A hand-wound line reel sits on the side of a robot's arm, and I need the spindle that carries it. Forty a year, used outdoors.

The spindle stands on a 6 mm plate, held by one M8 × 20 countersunk screw from behind. The reel is 190 mm across and 36 mm wide, with a 16 mm bore in its plastic hub. Screw heads 3.3 mm high lie on the plate beneath it, and a line that slips off the flange mustn't jam there, so keep the reel at least 10 mm from the plate. Outside the reel come a wave spring washer (10.2 × 20, 2 mm high when free and 0.8 mm when flat) and a star knob with an M10 thread, which sets the drag. The knob is 22 mm high; its blind hole is 17 mm deep, the first 2 mm bored out to 11 mm. The spring must always press on the reel itself. Count on a 200 N pull at the reel's middle. Nothing should stand more than 75 mm off the plate.

One turned piece of C45 does the job: foot, journal and thread on a common axis.

The foot is 28 mm across and 12 mm long. It gives the single M8 screw a broad seat and holds the reel clear of the plate. Its thread is 16 mm deep, for the 14 mm that the screw reaches in.

The journal is 15.9 mm, 0.1 under the reel's bore. It ends 1 mm short of the reel's outer face, so the spring washer bears on the reel and not on the spindle's shoulder; otherwise the knob would give no drag. A short plain length of 10 mm diameter centres the washer. After it come a relief of 8 mm diameter, where the thread runs out, and 11.5 mm of M10. The whole is 64 mm long. With the spring free, the knob's top stands 48 + 2 + 22 = 72 mm off the plate.

The plain length reaches 1.7 mm past the reel. With only 0.5 mm, the washer could drop 1.1 mm into the relief when the knob is slack, and tightening would then clamp it against the spindle instead of the reel. The free spring's outer waves begin 2 - 0.8 = 1.2 mm from the reel, so the plain length still carries them. Two turns of the knob past the free spring, 3 mm, do let the washer drop. So the relief begins with a slope, 0.8 mm long and 1 mm deep, not a square step: it lifts the washer back as the knob is tightened. The slope ends 2.5 mm past the reel. With the spring flat, the knob's thread begins 0.8 + 2 = 2.8 mm past the reel, and clears the slope by 0.3 mm.

A 200 N pull acts 18 mm from the foot: 200 × 18 / 370 = 10 MPa at the journal's root, which the M8 thread hollows.

The model, in FreeCAD:

```python
"""Reel spindle."""

import FreeCAD as App
import Part
from FreeCAD import Vector

PITCH = {3: 0.5, 4: 0.7, 5: 0.8, 6: 1, 8: 1.25, 10: 1.5, 12: 1.75, 16: 2, 20: 2.5}  # ISO 261 coarse
EDGE = 0.5
REEL_T = 3
REEL_HUB = (70, 30)
REEL_SPINDLE = 16
REEL_STAND = 12


def stepped(outside, edge=EDGE):
    """Half the section of a turned piece, from steps (diameter, from, to). Outer corners get a lead-in."""
    points = [Vector(d / 2, 0, z) for d, *span in outside for z in span]
    points += [Vector(0, 0, outside[-1][2]), Vector(0, 0, outside[0][1])]
    corners = []
    for a, p, b in zip([points[-1], *points], points, [*points[1:], points[0]]):
        before, after = p - a, b - p
        if edge and p.x and before.cross(after).y < 0 and min(before.Length, after.Length) > 2.6 * edge:
            corners += [p - before * (edge / before.Length), p + after * (edge / after.Length)]
        else:
            corners.append(p)
    return Part.Face(Part.makePolygon([*corners, corners[0]]))


def drill(shape, place, way, d, depth):
    return shape.cut(Part.makeCylinder(d / 2, depth, place, way))


def tap(shape, place, way, m, depth):
    """Blind thread, drilled three pitches deeper."""
    shape = drill(shape, place, way, m, depth)
    return drill(shape, place, way, round(m - PITCH[m], 1), depth + 3 * PITCH[m])


REEL_END = REEL_STAND + 2 * REEL_T + REEL_HUB[1]

# The gap between the plain length and the relief makes a slope, which lifts a dropped washer back
section = stepped([(28, 0, REEL_STAND), (REEL_SPINDLE - 0.1, REEL_STAND, REEL_END - 1), (10, REEL_END - 1, REEL_END + 1.7),
                   (8, REEL_END + 2.5, REEL_END + 4.5), (10, REEL_END + 4.5, REEL_END + 16)])
spindle = section.revolve(Vector(0, 0, 0), Vector(0, 0, 1), 360)
spindle = tap(spindle, Vector(0, 0, 0), Vector(0, 0, 1), 8, 16)

result = spindle
Part.show(result)
```
